- **What it does:** holds a suspension spring and a rubber end stop under an opening in a pallet robot's floor, and comes off so that the suspension arm can drop out.
- **Datum:** the inner of two M8 threads in the floor; all positions lie on one line across the robot.
- **Threads:** at 0 and 106 mm, with the opening from 16 to 88 mm between them.
- **Spring:** 30 mm outside, centred at 67 mm. Its lower end is level with the floor's underside. A spigot with a 10 mm press-fit shank, 6 mm long, centres it.
- **Rubber stop:** 20 mm across, M6 stud 6 mm long, at 36 mm.
- **Load:** about 1 kN down from the spring. The rubber stop isn't reached in normal driving.
- **Room:** the ground is 30 mm below the floor; leave at least 15 mm, screw heads included.
- **Environment:** indoors, but open to floor dirt and damp mopping.
- **Quantity:** 400 a year.

The part is a short beam over the opening, with ground clearance limiting its depth. I lay a flat strip against the floor's underside: 6 mm S235, 40 mm wide and 134 mm long. With M8 button heads below it, about 20 mm to the ground remains.

The spring's 1 kN at 67 mm bends it with 1,000 x 67 x 39/106 = 24.7 N m. At the spigot's hole only 30 mm of width is left, so the stress is 24,700/180 = 137 MPa, against a yield of 235.

The 6 mm thickness also suits the two fittings: the rubber stop's M6 stud screws into a tapped hole, and the spigot's shank presses into a reamed one, both ending flush.

The end holes are plain 9 mm clearance, so two long screws can draw the strap up against the spring. Laser cutting gives the outline, with 6 mm corners, and zinc plating resists the damp.

The model, in OpenSCAD:

```openscad
// Spring strap. The origin is the robot's centre: the datum thread is at x = 340, y = 378, and y runs outward across the robot.

$fn = 96;

WALL = 6;
ROCKER_Y = 408;
ROCKER_T = 12;
BUFFER_X = 340;
SPRING_Y = 445;
BUFFER_Y = ROCKER_Y + ROCKER_T / 2;
STRAP_SCREWS = [[BUFFER_X, 378], [BUFFER_X, 484]];
CLEAR_M8 = 9;

// A rectangle of the sketch, from edge to edge.
module panel(xs, ys, r) {
    translate([xs[0], ys[0]])
        offset(r = r) offset(delta = -r)
            square([xs[1] - xs[0], ys[1] - ys[0]]);
}

module holes(d, points) {
    for (p = points)
        translate(p) circle(d = d);
}

linear_extrude(height = WALL)
    difference() {
        panel([BUFFER_X - 20, BUFFER_X + 20], [STRAP_SCREWS[0][1] - 14, STRAP_SCREWS[1][1] + 14], r = 6);
        holes(CLEAR_M8, STRAP_SCREWS);
        holes(6, [[BUFFER_X, BUFFER_Y]]);
        holes(10, [[BUFFER_X, SPRING_Y]]);
    }
```
